This is the right wall of a wet mine rover's welded hull. Positions are forward of the rear edge, then up from the bottom edge. The wrapping sheet, with 3.5 mm outer bends, sets the outline: 657 long at the bottom, 670 at 83 up, 593 at the top, 206 up. Four 42 mm gearmotors pass through at 45, 235, 425 and 615, 33.9 up. Round each, a seal presses on a track of 45 to 49 mm diameter, and a flange has M5 screws 46 above the axis and 29 to either side, 15 below. Only the lower two find threaded plates behind the wall. Shock brackets sit 23 mm behind each axis, with M4 screws at 155 and 173 up into threaded channels. The lid's hinge has five M3 screws evenly spaced from 70 to 430, 187 up. A 19 mm switch sits at 112, 161 up, and three 2.9 mm screws for a louvre at 486/198, 588/197 and 633/132. Twenty a year.

Everything on this wall bolts or seals to one plane, so it is a flat laser-cut sheet with no bends. I use 5052, which welds to the rest of the hull, 2 mm thick; the plates and channels behind it spread the wheel and shock loads.

The motor holes are 43 mm. That clears the gearbox by 0.5 mm all round and still leaves 1 mm of metal before the seal's track begins.

Hole sizes follow where each thread is. The top flange screw has nothing behind it, so its hole is 6.4 mm for a self-clinching M5 nut in the wall. The lower two are 5.5 mm clearance holes, and the shock screws get 4.5 mm. The hinge holes are 4.2 mm for clinched M3 nuts, and the louvre's are 3.6 mm. Four of the outline's corners are rounded to 3.5 mm, three of them to follow the wrapping sheet's bends.

The part in CadQuery (millimetres):

```python
"""Right side. y runs to the rear and z up from the ground: the wall's rear edge is at y = 330, its bottom edge at z = 105, and its outer face at x = 0."""

import math
import cadquery as cq


def sin(a):
    return math.sin(math.radians(a))


SKIN = 1.5  # the wrapping sheet
BEND_R = 2
WALL_T = 2  # side walls
BELLY_Z = 105
RIM_Z = 311
REAR_Y = 330
NOSE = (-340, 188)
CHIN_Y = -327
BROW_Y = -263
LOUVRE_SCREWS = [(-156, 303), (-258, 302), (-303, 237)]
BUTTON = (218, 266)  # y, z on the right wall
AXLE_PITCH = 190
AXLES = [(k - 1.5) * AXLE_PITCH for k in range(4)]
TYRE_R = 85
ARM_L = 138
DROOP = 23  # the arms' slope at rest
MOTOR_Z = TYRE_R + ARM_L * sin(DROOP)
PLATE_SCREWS = [(0, 46), (-29, -15), (29, -15)]
MOTOR_HOLE = 43
SHOCK_Y = 23  # behind the axle
SHOCK_TOP = (182, 269)
BRACKET_PITCH = 18
HINGE_Y = 80
HINGE_Z = 302
HINGE_HOLES = [(HINGE_Y + 90 * k, HINGE_Z + dz) for dz in (-10, 20) for k in range(-2, 3)]


def both(v):
    return -v, v


CLINCH = {3: (4.2, 6.3, 1.5), 4: (5.4, 7.9, 2), 5: (6.4, 8.7, 2)}  # hole, body, height


def at_stations(*points):
    return [(y + dy, MOTOR_Z + dz) for y in AXLES for dy, dz in points]


BLOCK_SCREWS = [(y + SHOCK_Y, SHOCK_TOP[1] + dz) for y in AXLES for dz in both(BRACKET_PITCH / 2)]


def hull_side():
    corner = BEND_R + SKIN
    return (
        cq.Workplane("YZ")
        .polyline([NOSE, (CHIN_Y, BELLY_Z), (REAR_Y, BELLY_Z), (REAR_Y, RIM_Z), (BROW_Y, RIM_Z)])
        .close()
        .extrude(WALL_T)
        # all corners but the upper rear one
        .edges("|X and (not (>Y and >Z))")
        .fillet(corner)
        .pushPoints(at_stations((0, 0)))
        .circle(MOTOR_HOLE / 2)
        .cutBlind(WALL_T)
        .pushPoints(at_stations(PLATE_SCREWS[0]))
        .circle(CLINCH[5][0] / 2)
        .cutBlind(WALL_T)
        .pushPoints(at_stations(*PLATE_SCREWS[1:]))
        .circle(5.5 / 2)
        .cutBlind(WALL_T)
        .pushPoints(BLOCK_SCREWS)
        .circle(4.5 / 2)
        .cutBlind(WALL_T)
        .pushPoints(LOUVRE_SCREWS)
        .circle(3.6 / 2)
        .cutBlind(WALL_T)
    )


wall = (
    hull_side()
    .pushPoints(HINGE_HOLES[:5])
    .circle(CLINCH[3][0] / 2)
    .cutBlind(WALL_T)
    .pushPoints([BUTTON])
    .circle(19.2 / 2)
    .cutBlind(WALL_T)
)

result = wall
```
